This lid closes the underside of a bar robot's base, where spilled drink and condensation collect, and carries no load. It lies in a round recess 189 mm across and 6 mm deep, measured from the plate that the base stands on, and is held by six M4 button screws, with heads 2.2 mm high, on a 176 mm circle. Between lid and recess goes a gasket ring of 166 mm inside diameter, 0.8 mm thick when squeezed; an 8 mm wide groove leads out of the recess at the front, midway between two screws, and any water inside must find its way to it. Make 5,000 a year.

Nothing here needs a third dimension, so the lid is a flat disc, laser cut from 5052-H32 sheet and painted against drink.

Depth decides the thickness. Of the recess's 6 mm the gasket takes 0.8 and the screw heads 2.2, which leaves 3 mm. A 2 mm sheet keeps the heads 1 mm clear of the plate below.

The diameter is 188 mm, half a millimetre clear all round. Six 4.5 mm holes on the 176 mm circle match the screws.

A 3 mm weep hole sits 78 mm from the centre, on the groove's side. It lies inside the gasket's 83 mm radius, so water in the base can drain through it, run under the lid and leave by the groove.

CAD program (OpenSCAD, mm):

```openscad
// Base lid.

$fn = 96;

CENTRE = [0, 0];
CLEAR_M4 = 4.5;

LID_D = 188;
LID_T = 2;
LID_SCREWS = ring(176, 6, half_step = true);
WEEP_HOLE = [-78, 0];
WEEP_D = 3;

eps = 0.01;

function ring(circle, count, centre = CENTRE, half_step = false) =
    [for (k = [0 : count - 1])
        let (t = 360 * (k + (half_step ? 0.5 : 0)) / count)
        centre + circle / 2 * [cos(t), sin(t)]];

module holes(d, spots) {
    for (p = spots)
        translate([p[0], p[1], -eps])
            cylinder(d = d, h = LID_T + 2 * eps);
}

difference() {
    cylinder(d = LID_D, h = LID_T, $fn = 360);
    holes(CLEAR_M4, LID_SCREWS);
    holes(WEEP_D, [WEEP_HOLE]);
}
```
